This piece holds all the others in a mini servo. Sizes are in mm from the middle of the servo's underside; x runs to the output, and all axes are upright on y = 0.

- Frame: opening 23.4×12.4, top at z 20.4, M2 screws on 28.4×7.2.
- Motor: Ø12×15, x −5.1, front at z 18.6, boss Ø2.99×0.7, pinion Ø2.5 up to z 20.9.
- Low wheel: Ø8.44, x 0, from z 20.3, on a Ø1.2 pin starting at z 18.9.
- Hat gear: on a Ø1 pin, x −5.8, from z 21.5; stands at z 22.8, hollow below, Ø5.8; rim Ø9.66 from z 21.
- Bearing: Ø5×2.5, x 5.95, top z 20.2.
- Potentiometer: Ø8.6×4 below z 17.2, peg Ø1.2 at y 3.5, wires looping underneath.
- Circuit board: 21.1×9.9, top at z 2.1, in the bottom cover's tray.
- Covers: seams at z 4.4 (tray 21.4×10.2) and z 21.7 (lips 10.94 wide, 0.5 deep); four M1.2 screws on 21×9.8.

Rod pull up to 92 N at z 32.3; motor heat 2.2 W; 10,000 yearly.

The motor is as wide as the case can be, so its bore opens through both sides. Windows 3.4 mm wide take away the feather edge, where the wall would be under 0.23 mm.

I mill the body from 6061-T6, first from below, then from above, and anodise it. Aluminium carries the motor's heat to seven grooves, 0.9 mm wide. Six follow the bore and leave a 0.33 mm wall, too thin to cast. 

The hat gear's pin stands 0.7 mm from the motor's axis. Its socket, 1.3 mm deep, is therefore in a 5.4 mm bridge over the pinion, which fits inside the hollow gear with 0.2 mm all round.

The ears are 1.3 mm thick. With all the tipping on one, its root sees 92 x 11.9 / 7.2 x 2.7 / 1.3² = 243 MPa; the yield is 276. The top groove leaves only 0.3 mm of deck behind it, so this needs a test.

CAD program (FreeCAD, mm):

```python
"""Body."""

import math

import FreeCAD as App
import Part
from FreeCAD import Vector

MOTOR_X, PIN_A_X, PIN_B_X, OUTPUT_X = -5.1, -5.8, 0, 5.95
LENGTH = 23
WIDTH = 12
CORNER_R = 0.8
SEAM_Z, TOP_Z = 4.4, 21.7
EDGE = 0.1
LEAD_IN, LEAD_IN_ANGLE, PIN_LEAD_IN = 0.3, 30, 0.15  # on seats and lips; at 45 degrees on the pin sockets
LEAD_IN_W = LEAD_IN * math.tan(math.radians(LEAD_IN_ANGLE))
EAR_SPAN, EAR_T, NOTCH_W, NOTCH_DEPTH = 32.2, 1.3, 2, 2.8
EAR_HOLE_D, EAR_PITCH = 2.2, (28.4, 7.2)  # for M2 mounting screws
SCREW_HOLE_D, SCREW_PITCH = 1.3, (21, 9.8)
GROOVES, GROOVE_W, GROOVE_PITCH, GROOVE_TOP_Z = 7, 0.9, 2.15, 19
CORE_R, CORE_W, CORE_END_X, CORE_CORNER, CORE_BLEND_R = 6.35, 10.2, 10.9, 1.6, 5  # the grooves' floor
WINDOW_W = 3.4
RECESS_L, RECESS_W, RECESS_CORNER, RECESS_R, DECK_Z = 22, 11, 2.45, 2.5, 20.2
BRIDGE_D, BRIDGE_Z, BRIDGE_CLEAR_R = 5.4, 22.8, 4.4  # carries pin A over the motor pinion
PINION_ROOM_D, PINION_ROOM_Z = 2.9, 21.1
PILOT_D = 3
PILOT_L = 1
PAD_D, PAD_H = 2.4, 0.1  # thrust pad under the low gear
BAY_X, BAY_L, BAY_W, BAY_R, BAY_Z = OUTPUT_X, 9, 9.2, 3.2, 13.6  # room for the wires
LIP_START_X, LIP_END_X, REGISTER_PLAY, GLUE_GAP = BAY_X - BAY_L / 2 + BAY_R, 9.6, 0.06, 0.04
FLOOR_T = 1.1
TRAY_L, TRAY_W, TRAY_R = 21.4, 10.2, 3.4
MOTOR_D = 12
MOTOR_Z = 18.6
LOWER_BEARING_OUTSIDE, LOWER_BEARING_WIDTH = 5, 2.5
SEAT_PRESS = 0.005
LOWER_SEAT_D, SHOULDER_D = LOWER_BEARING_OUTSIDE - SEAT_PRESS, 4
PIN_A_D, PIN_A_L, PIN_B_D, PIN_B_L, PIN_TOP_Z = 1, 5, 1.2, 7.6, 26.5
PINS = [(PIN_A_X, PIN_A_D, PIN_A_L), (PIN_B_X, PIN_B_D, PIN_B_L)]
POT_D = 8.6
POT_Z = 17.2
POT_PEG_Y = 3.5
POT_PEG_D = 1.3
POT_PEG_L = 0.8
LOW_Z = DECK_Z + PAD_H
FILM_T = 0.2
BOARD_T = 0.8
BOARD_Z = FLOOR_T + FILM_T
BOARD_TOP = BOARD_Z + BOARD_T
LIP_Z = BOARD_TOP + 0.2


def corners(pitch):
    return [(i * pitch[0] / 2, k * pitch[1] / 2) for i, k in ((-1, -1), (1, -1), (1, 1), (-1, 1))]


def rounded_wire(points, r, z):
    """A convex polygon at height z with its corners rounded."""
    points = [Vector(x, y, z) for x, y in points]
    arcs = []
    for i, p in enumerate(points):
        u = (points[i - 1] - p).normalize()
        v = (points[(i + 1) % len(points)] - p).normalize()
        half = u.getAngle(v) / 2
        t = r / math.tan(half)
        middle = p + (u + v).normalize() * (r / math.sin(half) - r)
        arcs.append((p + u * t, middle, p + v * t))
    edges = []
    for i, arc in enumerate(arcs):
        edges.append(Part.Arc(*arc).toShape())
        edges.append(Part.LineSegment(arc[2], arcs[(i + 1) % len(arcs)][0]).toShape())
    return Part.Wire(edges)


def rounded_prism(points, r, z, height):
    return Part.Face(rounded_wire(points, r, z)).extrude(Vector(0, 0, height))


def recess_corners():
    """The gear recess is a rectangle whose corners are cut off to pass the case screws."""
    x, y, cut = RECESS_L / 2, RECESS_W / 2, RECESS_CORNER
    half = [(x, y - cut), (x - cut, y), (cut - x, y), (-x, y - cut)]
    return half + [(-u, -v) for u, v in half]


def notch(x):
    """The slot that opens an ear's end at x."""
    a, r, z = NOTCH_DEPTH - NOTCH_W / 2, NOTCH_W / 2, TOP_Z - EAR_T
    p1, p2 = Vector(x - a, -r, z), Vector(x + a, -r, z)
    p3, p4 = Vector(x + a, r, z), Vector(x - a, r, z)
    wire = Part.Wire([
        Part.LineSegment(p1, p2).toShape(),
        Part.Arc(p2, Vector(x + a + r, 0, z), p3).toShape(),
        Part.LineSegment(p3, p4).toShape(),
        Part.Arc(p4, Vector(x - a - r, 0, z), p1).toShape(),
    ])
    return Part.Face(wire).extrude(Vector(0, 0, EAR_T))


def lead_in(d):
    """The cone that opens a bore's mouth at z = 0; the bore runs up."""
    return Part.makeCone(d / 2 + LEAD_IN_W, d / 2, LEAD_IN)


def groove_floor():
    """Corners of the grooves' floor round the output end."""
    y, x = CORE_W / 2, CORE_END_X
    return [(x - CORE_CORNER, -y), (x, CORE_CORNER - y), (x, y - CORE_CORNER), (x - CORE_CORNER, y)]


def core_wire(straight):
    """Outline of the grooves' floor, straight past the motor or blended into the round its bore."""
    y = CORE_W / 2
    far = Vector(MOTOR_X - CORE_R, 0, 0)
    if straight:
        x = MOTOR_X - math.sqrt(CORE_R**2 - y**2)
        arcs = [Part.Arc(Vector(x, y, 0), far, Vector(x, -y, 0))]
    else:
        reach = CORE_R + CORE_BLEND_R
        angle = math.asin((y + CORE_BLEND_R) / reach)
        x = MOTOR_X + reach * math.cos(angle)
        tx, ty = MOTOR_X + CORE_R * math.cos(angle), CORE_R * math.sin(angle)
        middle = angle / 2 + 1.25 * math.pi
        mx = x + CORE_BLEND_R * math.cos(middle)
        my = y + CORE_BLEND_R + CORE_BLEND_R * math.sin(middle)
        arcs = [
            Part.Arc(Vector(x, y, 0), Vector(mx, my, 0), Vector(tx, ty, 0)),
            Part.Arc(Vector(tx, ty, 0), far, Vector(tx, -ty, 0)),
            Part.Arc(Vector(tx, -ty, 0), Vector(mx, -my, 0), Vector(x, -y, 0)),
        ]
    points = [Vector(u, v, 0) for u, v in [(x, -y)] + groove_floor() + [(x, y)]]
    lines = [Part.LineSegment(p, q) for p, q in zip(points, points[1:])]
    return Part.Wire([curve.toShape() for curve in lines + arcs])


body = rounded_prism(corners((LENGTH, WIDTH)), CORNER_R, SEAM_Z, TOP_Z - SEAM_Z)

# Ears
ears = rounded_prism(corners((EAR_SPAN, WIDTH)), CORNER_R, TOP_Z - EAR_T, EAR_T)
for x in (-EAR_SPAN / 2, EAR_SPAN / 2):
    ears = ears.cut(notch(x))
body = body.fuse(ears).removeSplitter()
for x, y in corners(EAR_PITCH):
    body = body.cut(Part.makeCylinder(EAR_HOLE_D / 2, EAR_T, Vector(x, y, TOP_Z - EAR_T)))
for x, y in corners(SCREW_PITCH):
    body = body.cut(Part.makeCylinder(SCREW_HOLE_D / 2, TOP_Z, Vector(x, y, 0)))

# Gear recess
body = body.cut(rounded_prism(recess_corners(), RECESS_R, DECK_Z, TOP_Z - DECK_Z)).removeSplitter()
body = body.makeChamfer(EDGE, [e for e in body.Edges if e.CenterOfMass.z > TOP_Z - 0.001])

# Bridge for pin A and pad for the low gear
bridge = Part.makeCylinder(BRIDGE_D / 2, BRIDGE_Z - DECK_Z, Vector(PIN_A_X, 0, DECK_Z))
bridge = bridge.cut(Part.makeCylinder(BRIDGE_CLEAR_R, BRIDGE_Z - DECK_Z, Vector(PIN_B_X, 0, DECK_Z)))
pad = Part.makeCylinder(PAD_D / 2, PAD_H, Vector(PIN_B_X, 0, DECK_Z))
body = body.fuse(bridge).fuse(pad).removeSplitter()

# Cooling grooves: the top one runs straight past the motor, the others follow its bore
for k in range(GROOVES):
    core = Part.Face(core_wire(k == 0)).extrude(Vector(0, 0, GROOVE_W))
    groove = Part.makeBox(EAR_SPAN, 2 * WIDTH, GROOVE_W, Vector(-EAR_SPAN / 2, -WIDTH, 0)).cut(core)
    body = body.cut(groove.translated(Vector(0, 0, GROOVE_TOP_Z - k * GROOVE_PITCH)))

# Two lips register the bottom cover
lip_l, lip_w, lip_r = TRAY_L - REGISTER_PLAY, TRAY_W - REGISTER_PLAY, TRAY_R - REGISTER_PLAY / 2
lips = rounded_prism(corners((lip_l, lip_w)), lip_r, LIP_Z + LEAD_IN, SEAM_Z - LIP_Z - LEAD_IN)
lip_end = Part.makeLoft([
    rounded_wire(corners((lip_l - 2 * LEAD_IN_W, lip_w - 2 * LEAD_IN_W)), lip_r - LEAD_IN_W, LIP_Z),
    rounded_wire(corners((lip_l, lip_w)), lip_r, LIP_Z + LEAD_IN),
], True, True)
lips = lips.fuse(lip_end).common(
    Part.makeBox(LIP_END_X - LIP_START_X, WIDTH, SEAM_Z, Vector(LIP_START_X, -WIDTH / 2, 0)))
body = body.fuse(lips).removeSplitter()

# Bay, and the potentiometer's pocket with its peg hole
bay = rounded_prism(corners((BAY_L, BAY_W)), BAY_R, 0, BAY_Z)
body = body.cut(bay.translated(Vector(BAY_X, 0, 0)))
body = body.cut(Part.makeCylinder((POT_D + GLUE_GAP) / 2, POT_Z, Vector(OUTPUT_X, 0, 0)))
body = body.cut(lead_in(POT_D + GLUE_GAP).translated(Vector(OUTPUT_X, 0, BAY_Z)))
body = body.cut(Part.makeCylinder(POT_PEG_D / 2, POT_Z + POT_PEG_L + EDGE, Vector(OUTPUT_X, POT_PEG_Y, 0)))

# Motor bore, its two windows, its pilot and the room for its pinion
body = body.cut(Part.makeCylinder((MOTOR_D + GLUE_GAP) / 2, MOTOR_Z, Vector(MOTOR_X, 0, 0)))
body = body.cut(Part.makeBox(WINDOW_W, 2 * WIDTH, MOTOR_Z, Vector(MOTOR_X - WINDOW_W / 2, -WIDTH, 0)))
body = body.cut(Part.makeCylinder(PILOT_D / 2, MOTOR_Z + PILOT_L, Vector(MOTOR_X, 0, 0)))
body = body.cut(Part.makeCylinder(PINION_ROOM_D / 2, PINION_ROOM_Z, Vector(MOTOR_X, 0, 0)))
body = body.cut(lead_in(MOTOR_D + GLUE_GAP).translated(Vector(MOTOR_X, 0, SEAM_Z)))

# Bearing seat and pin sockets
body = body.cut(Part.makeCylinder(SHOULDER_D / 2, DECK_Z - BAY_Z, Vector(OUTPUT_X, 0, BAY_Z)))
body = body.cut(Part.makeCylinder(
    LOWER_SEAT_D / 2, LOWER_BEARING_WIDTH, Vector(OUTPUT_X, 0, DECK_Z - LOWER_BEARING_WIDTH)))
seat_lead_in = lead_in(LOWER_SEAT_D).rotated(Vector(0, 0, 0), Vector(1, 0, 0), 180)
body = body.cut(seat_lead_in.translated(Vector(OUTPUT_X, 0, DECK_Z)))
for (x, d, length), mouth in zip(PINS, (BRIDGE_Z, LOW_Z)):
    depth = mouth + length - PIN_TOP_Z
    body = body.cut(Part.makeCylinder(d / 2, depth, Vector(x, 0, mouth - depth)))
    body = body.cut(Part.makeCone(d / 2, d / 2 + PIN_LEAD_IN, PIN_LEAD_IN, Vector(x, 0, mouth - PIN_LEAD_IN)))

result = body.removeSplitter()
Part.show(result)
```
